When a robot's battery slides home, its plug meets a socket at the far end of the bay. This part holds that socket.

Datum: the centre of the socket's mating face; "behind" is away from the battery.
- The socket's body is 28 × 10 mm with 4 mm corners and reaches 10 mm behind the face.
- The bay lies between two upright plates, 98 mm apart and centred on the socket. Each gives two M3 countersunk screws, 5 mm behind the face and 5 mm above and below the centre.
- An 8 mm cable leaves the socket's back. The robot's side cover is 28 mm behind the face, and the cable needs 12 mm of that.
- A careless push on the battery may reach 200 N.
- 200 a year.

A push on the battery ends at the socket, so the holder is a beam between the two plates. It is milled from 6061 as one bar, 98 mm long, 20 mm high and 10 mm thick.

The 10 mm matches the socket's body, so the socket is held over its full length and ends flush front and back. It leaves 18 mm behind for the cable.

The window is 28.1 × 10.1 mm, 0.05 mm clear on each side, so it sets the socket's position. It goes right through, so the cable can leave straight back. No shoulder stops the socket, so it is glued in with epoxy, its nylon sides roughened first. The joint is 69 mm round and 10 mm deep, about 690 mm², and a 200 N push loads it to 0.3 MPa; such a joint holds several MPa.

The beam is weakest at the window, where about 10 mm of height remains. A 200 N push in the middle makes 200 × 98 / 4 = 4.9 N m, or about 30 MPa. Two M3 threads in each end, 10 mm apart, stop the bar from turning.

CAD program (CadQuery, mm):

```python
"""Battery dock. The centre of the socket's mating face is at (-83, 0, 243); behind it is -X, and Z is up."""

import cadquery as cq

PITCH = 0.5
BAY = 49
PLATE = 4.76
DOCK_X, DOCK_Z = (-93, -83), 243
SCREW_D, SCREW_LENGTH, GRIP = 3, 10, PLATE - 0.2

depth = DOCK_X[1] - DOCK_X[0]
centre = (sum(DOCK_X) / 2, 0, DOCK_Z)

dock = cq.Workplane("XY", origin=centre).box(depth, 2 * BAY, 20)
socket = cq.Workplane("XY", origin=centre).box(depth, 28.1, 10.1).edges("|X").fillet(4.05)
dock = dock.cut(socket)

# Threads at their major diameter, blind with room for the tap
full, core = SCREW_LENGTH + 1.5 * PITCH, (SCREW_D - PITCH) / 2
seat = BAY + GRIP
tapped = (
    cq.Workplane("XY", origin=centre)
    .polyline([
        (0, BAY + 1),
        (SCREW_D / 2, BAY + 1),
        (SCREW_D / 2, seat - full),
        (core, seat - full),
        (core, seat - full - 1.6 * PITCH),
        (0, seat - full - 1.6 * PITCH - 0.364 * core),
    ])
    .close()
    .revolve(360, (0, 0, 0), (0, 1, 0))
)
for z in (-5, 5):
    hole = tapped.translate((0, 0, z))
    dock = dock.cut(hole).cut(hole.mirror("XZ"))

result = dock
```
